- S-shaped crank of a classic fly reel: joins the knob and its counterweight to the shaft.
- Datum: shaft axis and the crank's underside.
- Shaft: a 4.46 mm square, 2 mm high, on a shoulder 5.96 mm across, tapped M2.5. A collar 10.6 mm across clamps from above.
- Knob axis at 27 mm. A collar 12.2 mm across sits there under a pin tapped M2.5.
- Counterweight opposite, at 25 mm: base 11 mm across, tapped M2.5.
- The reel's front passes 0.5 mm below, so nothing may stand under the underside. Stay within 33 mm of the shaft axis; beyond that a rim comes within 0.2 mm.
- Load: 50 N on the knob in any direction, as far as 20 mm above the arm.
- Bright, light, wet use.
- 300 a year.

A sideways knock on the knob governs. The arm narrows from 7.2 mm near the hub to about 5 mm beside the knob's eye. At 2.2 mm thick, 50 N × 20 mm gives 1000 / 4.0 mm³ = 250 MPa there. That is near the yield of 6061 and about half that of 7075, so 7075 it is.

The 2.2 mm also stands 0.2 mm above the shaft's square, so the collar clamps the crank and not the shaft.

- **Outline:** two arms leave the hub at 42° and curve into eyes of 11.6 mm, with 2 mm blends. It is profiled from flat bar.
- **Hub:** 11.4 mm across, with a broached 4.5 mm square that carries the torque.
- **Eyes:** 2.7 mm holes, countersunk from below to 5.5 mm, so the screw heads lie flush above the reel's front.
- **Finish:** a 0.4 mm chamfer on the upper edges, then polished and anodised clear.

CAD program (FreeCAD, mm):

```python
"""Crank."""

import math

import FreeCAD as App
import Part
from FreeCAD import Vector

M2_5_HOLE = 2.7
SINK_D = 5.5
SQUARE = 4.5
CRANK_T = 2.2
CRANK_EDGE = 0.4
CRANK_BLEND = 2
KNOB_AT, WEIGHT_AT, ARM_W, ARM_SWEEP, EYE_LEAVE = 27, 25, 7.2, 42, 55
CRANK_HUB_D, EYE_D = 11.4, 11.6


def polar(radius, angle):
    a = math.radians(angle)
    return Vector(radius * math.cos(a), radius * math.sin(a), 0)


def tangent_arc(start, tangent, end):
    """Arc from start to end that leaves start along the unit vector tangent."""
    chord = end - start
    bisector = tangent + chord / chord.Length
    middle = start + bisector * (chord.Length / bisector.dot(bisector))
    return Part.Arc(start, middle, end).toShape()


def crank_arm(reach):
    root = polar(ARM_W / 2, ARM_SWEEP + 90)
    centre = Vector(reach, 0, 0)
    eye_start = centre + polar(EYE_D / 2, EYE_LEAVE + 90)
    eye_end = centre + polar(EYE_D / 2, EYE_LEAVE)
    eye = Part.Arc(
        eye_start, centre + polar(EYE_D / 2, EYE_LEAVE + 225), eye_end
    ).toShape()
    outline = Part.Wire(
        [
            eye,
            tangent_arc(eye_end, polar(1, EYE_LEAVE + 90), root),
            Part.LineSegment(root, root * -1).toShape(),
            tangent_arc(root * -1, polar(1, ARM_SWEEP), eye_start),
        ]
    )
    return Part.Face(outline).extrude(Vector(0, 0, CRANK_T))


crank = Part.makeCylinder(CRANK_HUB_D / 2, CRANK_T)
crank = crank.fuse(crank_arm(WEIGHT_AT))
crank = crank.fuse(crank_arm(KNOB_AT).rotated(Vector(0, 0, 0), Vector(0, 0, 1), 180))
crank = crank.removeSplitter()

corners = [
    e
    for e in crank.Edges
    if e.BoundBox.ZLength > CRANK_T / 2 and -KNOB_AT < e.CenterOfMass.x < WEIGHT_AT
]
crank = crank.makeFillet(CRANK_BLEND, corners)
top_edges = [e for e in crank.Edges if e.BoundBox.ZMin > CRANK_T / 2]
crank = crank.makeChamfer(CRANK_EDGE, top_edges)
crank = crank.cut(
    Part.makeBox(
        SQUARE, SQUARE, 3 * CRANK_T, Vector(-SQUARE / 2, -SQUARE / 2, -CRANK_T)
    )
)

for x in (WEIGHT_AT, -KNOB_AT):
    hole = Part.makeCylinder(M2_5_HOLE / 2, 3 * CRANK_T, Vector(x, 0, -CRANK_T))
    sink = Part.makeCone(SINK_D / 2, 0, SINK_D / 2, Vector(x, 0, 0))
    crank = crank.cut(hole).cut(sink)

result = crank
Part.show(result)
```
